Turning a knob by 190 degrees must drive a loose bronze button 0.53 mm down to shut a gas valve, against 2,200 N and at about 2.2 N·m; the stem does this, outside the gas, greased, 3,000 times, and 2,000 are needed a year. Heights are from its lower face with the valve open: the button's 5 mm pivot touches at 0, a fixed ring of 8.2 mm bore lies at -0.53 mm, and the cover above has a 15.6 mm room up to +2.5 mm, then an M12 × 1 thread up to +18 mm. The knob's hub rests at +19.5 mm and is 8 mm long with an 8.15 mm square hole; a 1 mm washer and a 6.2 mm tall M5 lock nut hold it down, under a label at +35 mm.

The pivot puts 2,200 N on 19.6 mm², or 112 MPa, while it slides. I therefore use 17-4PH, aged to 34 HRC, against the bronze. The stem is turned from bar and the square milled afterwards.

A collar of 15 mm diameter and 2.5 mm height makes both end stops. It lands on the ring after 0.53 mm, so extra force at the knob goes into metal, and it meets the room's ceiling when open. Above it a 2 mm relief of 10.6 mm diameter lets the threading tool run out.

M12 × 1 has a lead angle of 1.6 degrees, so friction holds the valve where it is left. The thread ends in a shoulder at 19.5 mm for the hub. The 8 mm square is 7.5 mm long, 0.5 mm less than the hub, so the nut clamps the hub and does not bottom on the steel. The M5 end is 7.8 mm long and just passes the nut.

The part in CadQuery (millimetres):

```python
"""Valve stem."""

import cadquery as cq

FINE, RELIEF_W, RELIEF_CUT = 1, 2, 1.4  # pitch and relief of the fine threads
LEAD = 0.7
LAND_Z = 37
FOIL_T = 0.1
FOILS = 5
RING_H = 3.5
STEM_D, COLLAR_D, COLLAR_H = 12, 15, 2.5
SQUARE = 8
SQUARE_D = STEM_D - 2 * LEAD
SQUARE_L = 7.5
STEM_END_D = 5
STEM_END_L = 7.8
VALVE_TURN = 190  # until the collar lands on the ring and saves the seat, which the foils meet at 145
STROKE = VALVE_TURN / 360 * FINE
RING_Z = LAND_Z + FOILS * FOIL_T
GLAND_SEAT_Z = RING_Z + RING_H
STEM_Z = GLAND_SEAT_Z + STROKE
WHEEL_Z = 51
HUB_Z = 10
SQUARE_AT = WHEEL_Z + HUB_Z - STEM_Z

stem = (
    cq.Workplane("XY")
    .circle(COLLAR_D / 2)
    .extrude(COLLAR_H)
    .faces(">Z")
    .workplane()
    .circle((STEM_D - RELIEF_CUT) / 2)
    .extrude(RELIEF_W)
    .faces(">Z")
    .workplane()
    .circle(STEM_D / 2)
    .extrude(SQUARE_AT - COLLAR_H - RELIEF_W)  # M12 x 1, greased
    .faces(">Z")
    .edges()
    .chamfer(LEAD)
)

square = (
    cq.Workplane("XY", origin=(0, 0, SQUARE_AT))
    .rect(SQUARE, SQUARE)
    .extrude(SQUARE_L)
    .intersect(cq.Workplane("XY", origin=(0, 0, SQUARE_AT)).circle(SQUARE_D / 2).extrude(SQUARE_L))
)

result = (
    stem.union(square)
    .faces(">Z")
    .workplane(origin=(0, 0, 0))
    .circle(STEM_END_D / 2)
    .extrude(STEM_END_L)  # M5
    .faces(">Z")
    .edges()
    .chamfer(LEAD)
)
```
